A stereo camera looks out through a window in a rover's thin skin. This part carries the camera behind the skin and fills the window round its lenses.
- Datum: the window's centre, on the skin's inner face. The skin is 2.28 mm thick; the window is 174 x 33 mm with 1 mm corners.
- M3 x 6 screws come in through the skin at (±91, ±15.5).
- The camera weighs 160 g. Its two lenses, 16 mm across, stand at x ±63 and reach 8.3 mm out of its face. They should end flush with the skin's outside.
- The camera's ears, 2 mm thick, take M3 x 6 screws from behind at x ±82.
- A marker ring, 28 mm across and 1.6 thick, is glued round each lens and should stand about 0.8 mm proud.
- Sand outside, electronics inside.
- Needed: eight a year.

The lenses set the depth. They reach 8.3 mm and the skin takes 2.28 of that, so the frame behind it is 6 mm thick. The shape has steps on the front and blind holes in the back, and only eight are needed, so I print it in PA12 powder.

The frame is 190 x 39 mm and overlaps the window all round, which leaves sand no straight way in. Fine sand could still creep through the dry joint, since its screws stand 182 mm apart, so a bead of silicone goes round the frame on assembly, and another round the camera's face, where the gaps at the lenses end. A raised face of 173.4 x 32.4 mm fills the window with 0.3 mm of room a side and ends flush with the skin.

Each lens has a 16.6 mm hole, and round it a seat 28.6 mm wide and 0.8 deep. The seat centres the ring and leaves half its thickness proud.

All six screws go into 4 mm holes for threaded inserts, since the camera will be taken out again. The two for its ears are 5.5 mm deep and blind, so the face stays closed in front of them.

CAD program (CadQuery, mm):

```python
"""Stereo bezel."""

import cadquery as cq

SKIN = 2.28
INSERT_HOLE = 4
INSERT_LENGTH = 4
GAP = 0.3
STEREO_WINDOW, STEREO_SCREWS, BASELINE, STEREO_EAR_X = (174, 33), (91, 15.5), 126, 82
BEZEL = 6
BEZEL_EDGE = 4
LENS_D = 16
RING_D = 28
RING_SEAT = 0.8


def corners(half):
    return [(a * half[0], b * half[1]) for a in (-1, 1) for b in (-1, 1)]


def both(points):
    """The points and their mirror images in x."""
    return [(s * x, y) for s in (1, -1) for x, y in points]


def bezel(window, screws, lenses):
    """A camera's bezel: its face fills the window, its frame lies behind the skin, below z = 0."""
    face = (
        cq.Workplane("XY")
        .rect(window[0] - 2 * GAP, window[1] - 2 * GAP)
        .extrude(SKIN)
        .edges("|Z")
        .fillet(1)
    )
    return (
        cq.Workplane("XY")
        .rect(2 * (screws[0] + BEZEL_EDGE), 2 * (screws[1] + BEZEL_EDGE))
        .extrude(-BEZEL)
        .edges("|Z")
        .fillet(3)
        .union(face)
        .faces("<Z")
        .workplane(origin=(0, 0, 0))
        .pushPoints(corners(screws))
        .hole(INSERT_HOLE)
        .faces(">Z")
        .workplane(origin=(0, 0, 0))
        .pushPoints(lenses)
        .cboreHole(LENS_D + 2 * GAP, RING_D + 2 * GAP, RING_SEAT)
    )


result = (
    bezel(STEREO_WINDOW, STEREO_SCREWS, both([(BASELINE / 2, 0)]))
    .faces("<Z")
    .workplane(origin=(0, 0, 0))
    .pushPoints(both([(STEREO_EAR_X, 0)]))
    .hole(INSERT_HOLE, INSERT_LENGTH + 1.5)
)
```
